When a driverless vehicle backs up to its charging dock, three sprung shoes press on three contacts in its tail. This is one of those contacts; 600 are needed a year.

- Current: 30 A at 48 V.
- Each shoe is 40 mm long and 6 mm high. The vehicle may stand 35 mm off to either side and 2.5 mm high or low.
- The contacts lie level on the flat face of a plastic block, 140 mm wide, at 16 mm pitch one above another.
- In the middle of each place a brass post of 10 mm diameter ends flush with the face; it carries the current on and has an M4 thread. Two M3 threads in the plastic lie 45 mm to each side of it.
- The shoes wear it, so it must be changeable from outside, without opening the vehicle.

The shoe and the parking error give the face: 40 + 2 x 35 = 110 mm long and 6 + 2 x 2.5 = 11 mm high. A copper flat of 120 x 12 mm covers that, and at 16 mm pitch it leaves 4 mm between neighbours.

Stock of 12 x 4 mm only needs sawing to length and three countersunk holes. Nickel plating keeps the face from tarnishing.

The middle M4 screw draws the bar onto the brass post, so the joint that carries current is metal on metal and does not loosen when plastic creeps. Two M3 screws hold the ends against the shoes' drag. All three heads lie 0.5 mm under the face, in countersinks of 10 mm diameter for the M4 and 7.7 mm for the M3. If they lay only flush, the 40 mm shoe would ride on the steel heads instead of bridging them once the copper wears; so the bar is changed before 0.5 mm has worn away. With 4 mm of thickness, copper remains under the M4 head; even there about 22 mm² are left, 1.3 A/mm² at 30 A, and about 21 mm² after 0.5 mm of wear, 1.4 A/mm².

The part in FreeCAD (millimetres):

```python
"""Charge bar. Its middle screw draws it onto its post; it is changed from outside."""

import FreeCAD as App
import Part
from FreeCAD import Vector

CLEAR = {3: 3.4, 4: 4.5, 5: 5.5, 6: 6.6, 8: 9, 10: 11}
SUNK_HEAD = 2.24  # ISO 10642: head over thread

CHARGE_BAR = (120, 12, 4)
BAR_SCREWS = (-45, 45)
BAR_WEAR = 0.5  # the screws' heads lie this far under the face, which the shoes wear


def charge_bar_holes():
    thick = CHARGE_BAR[2]
    holes = []
    for d, spots in ((3, [(y, 0) for y in BAR_SCREWS]), (4, [(0, 0)])):
        clear = CLEAR[d]
        sink = round(SUNK_HEAD * d + 2 * BAR_WEAR, 1)
        top = sink / 2 + 0.3
        height = top - clear / 4
        for x, y in spots:
            holes.append(Part.makeCylinder(clear / 2, thick, Vector(x, y, 0)))
            holes.append(Part.makeCone(clear / 4, top, height, Vector(x, y, thick + 0.3 - height)))
    return holes


length, width, thick = CHARGE_BAR
part = Part.makeBox(length, width, thick, Vector(-length / 2, -width / 2, 0))
for hole in charge_bar_holes():
    part = part.cut(hole)

result = part.removeSplitter()
Part.show(result)
```
